Joins a ball nut to a hollow rod inside a 100 mm tube. Z = 0 is the nut's flange face.

- Nut: 62.96 mm body standing 42 mm in; eight M8 screws on 78 mm, ±15° and ±45° about X at both sides; 10 mm air holes at Y ±40; grease groove at Z 35.
- Rod: 70 mm tube starting at Z 56, on a 2 mm shim. Seat 62.2 mm for 21 mm, then M62 × 2 to 46 mm. Four 8 mm radial pins, 10 mm long, sunk 0.3 mm, sit 10 mm from its end, in holes reamed through rod and piston together once the thread is tight.
- A 40 mm screw passes through.
- Guide band: 15 mm wide, 96.8 mm inside, 99.85 mm outside.
- A crush tube bears on the top at Z 54.
- M6 grease nipples at −1° and 121°.

Air must pass from the rod's inside and from above. Peak: 40 kN and 342 N m; once 100 kN. Thirty a year.

The part moves with the rod and carries threads under high load, so I turn it from 7075-T6, strong and light.

The body is 98.5 mm across. The guide band stands proud of it in a 15.2 mm groove and touches the tube first. A 63 mm bore centres the nut and is 43 mm deep, which leaves 1 mm over the nut's end.

The spigot has a 62.18 mm pilot, 19 mm long, then the thread. Its bore is 42 mm, to pass the screw. The weakest ring is the 59 mm thread relief: 1349 mm², so 100 kN gives 74 MPa. The pins take the torque: 342 N m over four pins at 31 mm radius is 2.8 kN each. Their holes go 6.7 mm into a 10 mm wall.

Two 10 mm holes run on from the nut's air ways to 7 mm cross drillings, which open into the rod and into the tube. The nipples are sunk 5 mm so they cannot scrape the tube, and their drillings meet the nut's grease groove.

The part in build123d (millimetres):

```python
"""Piston. Carries the ball nut and the guide band."""

import math
from typing import NamedTuple
from build123d import *

PX = (1, 0, 0)
NX = (-1, 0, 0)
PY = (0, 1, 0)
NY = (0, -1, 0)
UP = (0, 0, 1)
SIDES = (-1, 1)
PITCH = {4: 0.7, 6: 1, 8: 1.25, 10: 1.5, 12: 1.75, 16: 2}  # ISO 261 coarse


class Holes(NamedTuple):
    """Equal holes: their mouths, the way into the metal, diameter and depth."""
    at: list
    way: tuple
    d: float
    depth: float
    kind: str = "plain"  # plain, tapped, or fit (H7)
    through: bool = False
    seat: tuple = ()  # counterbore: diameter, depth
    pitch: float = 0  # of a fine thread


def ring(d, count, z, first=0, centre=(0, 0)):
    """Points on a bolt circle."""
    turns = [math.radians(first + 360 * k / count) for k in range(count)]
    return [(centre[0] + d / 2 * math.cos(a), centre[1] + d / 2 * math.sin(a), z) for a in turns]


LEAD_IN = 1
NIPPLE_D, NIPPLE_L, GREASE_WAY = 6, 6, 5


def greaser(mouth, way, depth, sunk=0):
    """A nipple's thread, and the drilling that leads on from it."""
    return Holes([mouth], way, NIPPLE_D, sunk + NIPPLE_L + 2, "tapped", seat=(12, sunk) if sunk else ()), Holes([mouth], way, GREASE_WAY, depth, through=True)


LEG_MIN, STROKE = 2075, 1100  # between the joint centres, from buffer to buffer
EYE_UNDER = 0.02
GEAR_Z = 225
CASE_HALF = 66
THRUST_Z = GEAR_Z + CASE_HALF
CRUSH_Z = 33
TUBE_BORE = 100
LOW_CRUSH_L = 155
HIGH_CRUSH_L = 127
GLAND_Z = 1790
BUFFER_L = 6
NUT_FLANGE_T = 18
LOW_STOP = THRUST_Z + CRUSH_Z + LOW_CRUSH_L + BUFFER_L
BOSS_ANGLE = 60
SERVICE_TURN = 61  # the two nipples stand so many degrees to either side of BOSS_ANGLE
ROD_D, ROD_BORE, ROD_THREAD, ROD_SEAT, ROD_PILOT_L, ROD_SPIGOT_L = 70, 60, 62, 62.2, 19, 42
ROD_PILOT = ROD_SEAT - 0.02
TIMING_T = 2
ROD_PIN_D = 8
ROD_PIN_L = 10
ROD_PIN_AT = 10
ROD_PIN_SUNK = 0.3
ROD_PINS = 4
NUT_D = 63
NUT_PCD = 78
NUT_GROOVE = 53
NUT_SCREWS = [ring(NUT_PCD, 1, 0, side + a)[0] for side in (0, 180) for a in (-45, -15, 15, 45)]
AIR_WAYS, AIR_WAY_D = ring(80, 2, 0, 90), 10
NUT_Z = LOW_STOP - LEG_MIN  # these three heights are from the centre of the joint at the rod's far end
PISTON_Z, PISTON_TOP = NUT_Z + NUT_FLANGE_T, GLAND_Z - BUFFER_L - HIGH_CRUSH_L - LEG_MIN - STROKE
PISTON_L = PISTON_TOP - PISTON_Z
BAND_SEAT = 96.8
BAND_L = 15
BAND_Z = 12
BAND_PLAY = 0.2
PISTON_D, PISTON_BORE, PISTON_WEB = 98.5, 42, 11
RELIEF_W, RELIEF_D = 5, ROD_THREAD - 3  # DIN 76


def rod_spigot(z, way):
    """The pilot and the threaded end that go into the rod; from the shoulder outward."""
    return [(ROD_PILOT, z), (ROD_PILOT, z + way * ROD_PILOT_L), (ROD_THREAD, z + way * (ROD_PILOT_L + RELIEF_W)), (ROD_THREAD, z + way * ROD_SPIGOT_L, 1.5)]


def spigot_relief(z, way):
    """The heights between which a spigot's thread runs out."""
    return sorted(z + way * reach for reach in (ROD_PILOT_L, ROD_PILOT_L + RELIEF_W))


def pin_holes(d, z):
    """The radial holes of one joint, in the rod or in a spigot of this diameter."""
    through = d == ROD_D
    depth = (ROD_D - ROD_BORE) / 2 if through else ROD_PIN_SUNK + ROD_PIN_L + 0.3 - (ROD_D - d) / 2
    return [Holes([mouth], way, ROD_PIN_D - EYE_UNDER, depth, "fit", through) for mouth, way in zip(ring(d, ROD_PINS, z), (NX, NY, PX, PY))]


PISTON_OUTSIDE = [(NUT_D + 2, 0), (PISTON_D, 0, 0.5), (PISTON_D, PISTON_L, LEAD_IN), *rod_spigot(PISTON_L, 1), (PISTON_BORE, PISTON_L + ROD_SPIGOT_L)]
PISTON_INSIDE = [(NUT_D + 2, 0), (NUT_D, 1), (NUT_D, PISTON_L - PISTON_WEB, -2), (PISTON_BORE, PISTON_L - PISTON_WEB), (PISTON_BORE, PISTON_L + ROD_SPIGOT_L)]
PISTON_TAPS = Holes(NUT_SCREWS, UP, 8, 19, "tapped")
PISTON_VENTS = [Holes(AIR_WAYS, UP, AIR_WAY_D, PISTON_L, through=True), *[Holes([(0, s * PISTON_D / 2, PISTON_L - PISTON_WEB / 2)], (0, -s, 0), 7, 29, through=True) for s in SIDES]]  # for the air above it and in the rod
PISTON_GREASERS = [greaser(ring(PISTON_D, 1, NUT_GROOVE - NUT_FLANGE_T, a)[0], ring(2, 1, 0, a + 180)[0], 19, 5) for a in (BOSS_ANGLE - SERVICE_TURN, BOSS_ANGLE + SERVICE_TURN)]
PISTON_PIN_HOLES = pin_holes(ROD_PILOT, PISTON_L + TIMING_T + ROD_PIN_AT)


def contour(rows):
    """A turned outline with its chamfers and radii worked in: (point, centre of the arc that leads to it, or None), in radius and height."""
    points = [Vector(row[0] / 2, row[1]) for row in rows]
    found = []
    for k, (row, point) in enumerate(zip(rows, points)):
        if len(row) == 2:
            found.append((point, None))
            continue
        back, on = (points[k - 1] - point).normalized(), (points[k + 1] - point).normalized()
        half = math.acos(back.dot(on)) / 2
        reach = row[2] if row[2] > 0 else -row[2] / math.tan(half)
        centre = None if row[2] > 0 else point + (back + on).normalized() * (-row[2] / math.sin(half))
        found += [(point + back * reach, None), (point + on * reach, centre)]
    return [step for k, step in enumerate(found) if k == 0 or (step[0] - found[k - 1][0]).length > 1e-6]


def half_section(outside, inside=()):
    """The sketch of a turned piece; both outlines run upward."""
    steps = contour([*outside, *inside[::-1], outside[0]])
    with BuildSketch(Plane.XZ) as sketch:
        with BuildLine():
            for (start, _), (end, centre) in zip(steps, steps[1:]):
                if centre is None:
                    Line(start, end)
                else:
                    ThreePointArc(start, centre + ((start + end) / 2 - centre).normalized() * (start - centre).length, end)
        make_face()
    return sketch.sketch


def band(d, bore, low, high):
    """The sketch of a plain ring, disc or groove."""
    return half_section([(bore, low), (d, low), (d, high), (bore, high)])


def drill(*patterns):
    """Cuts holes into the piece that is being built. A blind thread has its core hole three pitches deeper."""
    for holes in patterns:
        pitch = holes.pitch or PITCH.get(holes.d)
        cuts = [(holes.d, holes.depth), *([holes.seat] if holes.seat else [])]
        if holes.kind == "tapped" and not holes.through:
            cuts.append((holes.d - pitch, holes.depth + 3 * pitch))
        with Locations(*[Plane(point, z_dir=holes.way) for point in holes.at]):
            for d, depth in cuts:
                Cylinder(d / 2, depth, align=ON_FACE, mode=Mode.SUBTRACT)


ON_FACE = (Align.CENTER, Align.CENTER, Align.MIN)

with BuildPart() as piston:
    revolve(half_section(PISTON_OUTSIDE, PISTON_INSIDE))
    revolve(band(TUBE_BORE, BAND_SEAT, BAND_Z, BAND_Z + BAND_L + BAND_PLAY), mode=Mode.SUBTRACT)
    revolve(band(ROD_D, RELIEF_D, *spigot_relief(PISTON_L, 1)), mode=Mode.SUBTRACT)
    drill(PISTON_TAPS, *PISTON_VENTS, *PISTON_PIN_HOLES, *[holes for pair in PISTON_GREASERS for holes in pair])

result = piston.part
```
